- Main body of a swing arm that carries the outer edge of a saw's side table on a telescoping beam.
- Datum: x along the arm from the hinge axis, y across it, z from the beam's axis.
- The beam, 30 x 80 mm, slides at y = -98 mm. Drawn in, its tail runs out behind the hinge.
- Four rollers guide it. Their pins have 13.9 mm seats on the hinge side, at x = 357.5 and 530 mm above it and x = 408.5 and 572.5 mm below it, at z = ±64 mm. The rollers' flanges are 52 mm in diameter.
- The hinge hub meets the arm at y = -75 mm, from x = -32 to 32 mm and z = -109 to 106 mm.
- A flat cover closes the far side, and the rollers go in from there. Six M5 screws hold it, at x = 10, 250 and 470 mm and z = -96 and 93 mm, in weld nuts whose collars need 7 mm holes.
- A rubber buffer with an M6 stud sits on the hinge side at x = 84 mm, z = -60 mm, with its nut inside the arm.
- Load: 500 N down on the beam, up to 1363 mm from the hinge.
- Wood dust. 600 a year.

The arm has to be deep against bending, hollow for the beam and open on one side for the rollers. A C of 2.5 mm mild steel sheet does this in one piece with four bends, and laser cutting places all the pin holes in one flat blank. It is powder coated after welding.

The section is 215 mm high and 44 mm deep, with lips of 21 mm. Bending is greatest at the hub's edge: 500 N x 1331 mm on 49 cm³ gives 14 MPa. The lips stiffen the open edges and take the cover's screws, and the cover makes the C a box against twisting.

The rollers' flanges reach further up and down than the gap between the lips. The lips are therefore cut out to 54 mm circles at each roller, or the rollers could not be put in.

Both ends of the shell are open, since the beam's tail has to pass out behind. The pin holes are 14 mm, which leaves the pins' seats 0.1 mm of play. A powder coat of 0.06 to 0.1 mm takes 0.12 to 0.2 mm off a hole, and the pins would not go in. The four pin holes, and the threads of the cover's weld nuts, are therefore plugged for coating.

The buffer's hole is 6.6 mm and needs no plug: coated, it still measures at least 6.4 mm, and the M6 stud goes in. A 6 mm hole would shrink to 5.8 to 5.88 mm, too tight for the stud.

The model, in CadQuery:

```python
"""Arm shell. Here z is measured from the floor; the beam's axis is at z = 310."""

import cadquery as cq

ARM_OFFSET = -98
ARM_X = (-35, 618)
ARM_Z = (201, 416)
ARM_W = 46
ARM_T = 2.5
ARM_LIP = 21
ARM_COVER_T = 2
ARM_FACE, ARM_BACK = ARM_OFFSET + ARM_W / 2, ARM_OFFSET - ARM_W / 2
BEAM_Z = 310
ROLLER_R = 24
ROLLERS = [(x, BEAM_Z + side * (40 + ROLLER_R)) for x, side in ((530, 1), (358, 1), (573, -1), (409, -1))]
ROLLER_THROW = 0.5
ROLLER_PINS = [ROLLERS[0], *((x - ROLLER_THROW, z) for x, z in ROLLERS[1:])]
ARM_BUFFER = (84, 250)
ARM_COVER_SCREWS = [(x, z) for x in (10, 250, 470) for z in (ARM_Z[0] + 13, ARM_Z[1] - 13)]


def block(x, y, z):
    """A box between two limits on each axis."""
    return cq.Workplane("XY", origin=(x[0], y[0], z[0])).box(
        x[1] - x[0], y[1] - y[0], z[1] - z[0], centered=False
    )


def holes(centres, d, start, end):
    """Cutters along y at points (x, z)."""
    return cq.Workplane("XZ", origin=(0, end, 0)).pushPoints(centres).circle(d / 2).extrude(end - start)


def make_arm_shell():
    (z0, z1), back = ARM_Z, ARM_BACK + ARM_COVER_T
    # sheet bent with an inside radius of one thickness
    outer = block(ARM_X, (back, ARM_FACE), ARM_Z).edges("|X").fillet(2 * ARM_T)
    inner = (
        block(ARM_X, (back + ARM_T, ARM_FACE - ARM_T), (z0 + ARM_T, z1 - ARM_T))
        .edges("|X")
        .fillet(ARM_T)
    )
    opening = block(ARM_X, (back, back + 2 * ARM_T), (z0 + ARM_LIP, z1 - ARM_LIP))
    return (
        outer.cut(inner)
        .cut(opening)
        .cut(holes(ROLLER_PINS, 14, ARM_FACE - ARM_T, ARM_FACE))  # plugged for coating
        .cut(holes([ARM_BUFFER], 6.6, ARM_FACE - ARM_T, ARM_FACE))  # clears the M6 stud when coated
        .cut(holes(ARM_COVER_SCREWS, 7, back, back + ARM_T))
        .cut(holes(ROLLER_PINS, 2 * ROLLER_R + 6, back, back + ARM_T))  # the rollers pass the lips here
    )


result = make_arm_shell()
```
